A coil winding machine of 570 kg stands on four legs with levelling feet. This part closes the lower end of a leg and joins the foot to it.

- Leg: upright mild steel tube, 50 x 50 mm outside, wall 3 mm, outer corners of 4 mm radius. It belongs to a frame that is welded and then powder coated.
- Foot: bought, with an M20 threaded rod on the leg's centre line. The rod may rise into the leg.
- A lock nut, 30 mm across flats, tightens upward against the part's underside.
- Load: on an uneven floor two feet may carry the whole machine, 570 x 9.81 / 2 = 2.8 kN each, upward along the rod.
- The feet are screwed up and down when the machine is levelled, so the thread must stay clean and square to the leg.
- Needed: 160 a year.

The rod needs a strong thread in the middle of an open tube, so I close the tube with a thick plate. It is a 20 mm slice sawn from 50 x 50 mm S235 bar, which welds readily to the leg. The outline copies the tube, corner radii included, so the plate lies under all four walls.

The thickness gives the M20 thread one diameter of length. Bending is mild: 2.8 kN in the middle of the 44 mm bore gives 2800 x 44 / 4 = 30.8 N m. Beside the hole 30 mm of width is left, so the stress is 30 800 / (30 x 20² / 6) = 15 MPa.

Square bar has sharp corners, so the slice's four upright edges are ground to the tube's 4 mm radius. The slice is then tumbled to take off the burrs. I tap the thread only after welding, because the heat could pull a finished thread out of shape. It is masked during powder coating, since paint in it would stop the rod.

The model, in CadQuery:

```python
"""Foot plate."""

import cadquery as cq

TUBE = 50
TUBE_R = 4
FOOT_PLATE_T = 20
FOOT_THREAD = 20

result = (
    cq.Workplane("XY")
    .rect(TUBE, TUBE)
    .extrude(FOOT_PLATE_T)
    .edges("|Z")
    .fillet(TUBE_R)
    .faces(">Z")
    .workplane()
    .hole(FOOT_THREAD)
)
```
